- Carries the two folding blades of a drone's propeller.
- Datum: the motor's seat, 30 mm across, with a 13.98 mm pilot 2.5 mm high and four M3 threads on a 22 mm circle.
- Blade pivots: 30 mm to either side of the axis. Each is a sleeve of 5.9 mm with 4.98 mm ends, 1.8 mm long. One end stands in this part, the other in a 2 mm plate screwed on top.
- Stack at each pivot: blade root 4.4 mm, thrust washer 1.6 mm, and 0.6 mm of air under the root. A wave spring, 9.6 mm across, works there at a height of 1.9 mm.
- Folded by 90 degrees, a blade's edge lies 19 mm from its pivot and must meet a stop.
- Pull per blade: 720 N, half of it taken here.
- Outdoors, 5,000 rpm; balance is critical. 400 a year.

A light part that must stay in balance under 720 N a side calls for 7075, milled.

It is a bar 22 mm wide with round ends, 4 mm thick under the blades. In its middle stands a block 10.6 mm high: 4 mm of bar plus the stack's 6.6. The top plate rests on the block. Its flanks are 11 mm from the axis, just where a folded blade's edge arrives (30 − 19), so they are the stops.

Wells of 10 mm, 1.3 mm deep, give the springs their 1.9 mm. Under each well 2.7 mm remain, enough for the sleeve's 1.8 mm end. The section there is 61 mm², so 360 N make 6 MPa.

The 5 mm pivot holes are reamed together with the top plate's, so that the sleeves stand upright and the blades pull in line. A 14 mm recess, 3.5 mm deep, fits the motor's pilot.

The model, in FreeCAD:

```python
"""Propeller hub. A bar with a block in its middle, whose flanks stop the folded blades."""

from math import sqrt
import FreeCAD as App
import Part
from FreeCAD import Vector

CLEAR = {2.5: 2.9, 3: 3.4, 4: 4.5, 5: 5.5, 6: 6.6}
WAVE_GAP = 0.6
PROP_PCD = 22
SHAFT_HEAD_D = 14
SHAFT_HEAD_H = 2.5
BLADE_PIVOT = 30
HUB_W = 22
HUB_ARM_T = 4
BLADE_ROOT_T = 4.4
THRUST_T = 1.6
SLEEVE_SEAT = 5
SPRING_WELL = (10, 1.3)
HUB_H = HUB_ARM_T + WAVE_GAP + BLADE_ROOT_T + THRUST_T


def square_pattern(pcd):
    """Four holes on a circle, at 45 degrees to the axes."""
    a = pcd / 2 / sqrt(2)
    return [(a, a), (-a, a), (-a, -a), (a, -a)]


def drill(d, depth, top):
    """A hole from the given point downward."""
    return Part.makeCylinder(d / 2, depth, top, Vector(0, 0, -1))


def hub_outline():
    x, r = BLADE_PIVOT, HUB_W / 2
    edges = [
        Part.LineSegment(Vector(-x, -r, 0), Vector(x, -r, 0)).toShape(),
        Part.Arc(Vector(x, -r, 0), Vector(x + r, 0, 0), Vector(x, r, 0)).toShape(),
        Part.LineSegment(Vector(x, r, 0), Vector(-x, r, 0)).toShape(),
        Part.Arc(Vector(-x, r, 0), Vector(-x - r, 0, 0), Vector(-x, -r, 0)).toShape(),
    ]
    return Part.Face(Part.Wire(edges))


hub = hub_outline().extrude(Vector(0, 0, HUB_H))
for x in (HUB_W / 2, -HUB_W / 2 - 2 * BLADE_PIVOT):
    hub = hub.cut(Part.makeBox(2 * BLADE_PIVOT, 2 * HUB_W, HUB_H, Vector(x, -HUB_W, HUB_ARM_T)))
for x, y in square_pattern(PROP_PCD):
    hub = hub.cut(drill(CLEAR[3], HUB_H + 2, Vector(x, y, HUB_H + 1)))
for x in (-BLADE_PIVOT, BLADE_PIVOT):
    hub = hub.cut(drill(SLEEVE_SEAT, HUB_H + 2, Vector(x, 0, HUB_H + 1)))
    hub = hub.cut(drill(*SPRING_WELL, Vector(x, 0, HUB_ARM_T)))
hub = hub.cut(drill(SHAFT_HEAD_D, SHAFT_HEAD_H + 1, Vector(0, 0, SHAFT_HEAD_H + 1)))

result = hub.removeSplitter()
Part.show(result)
```
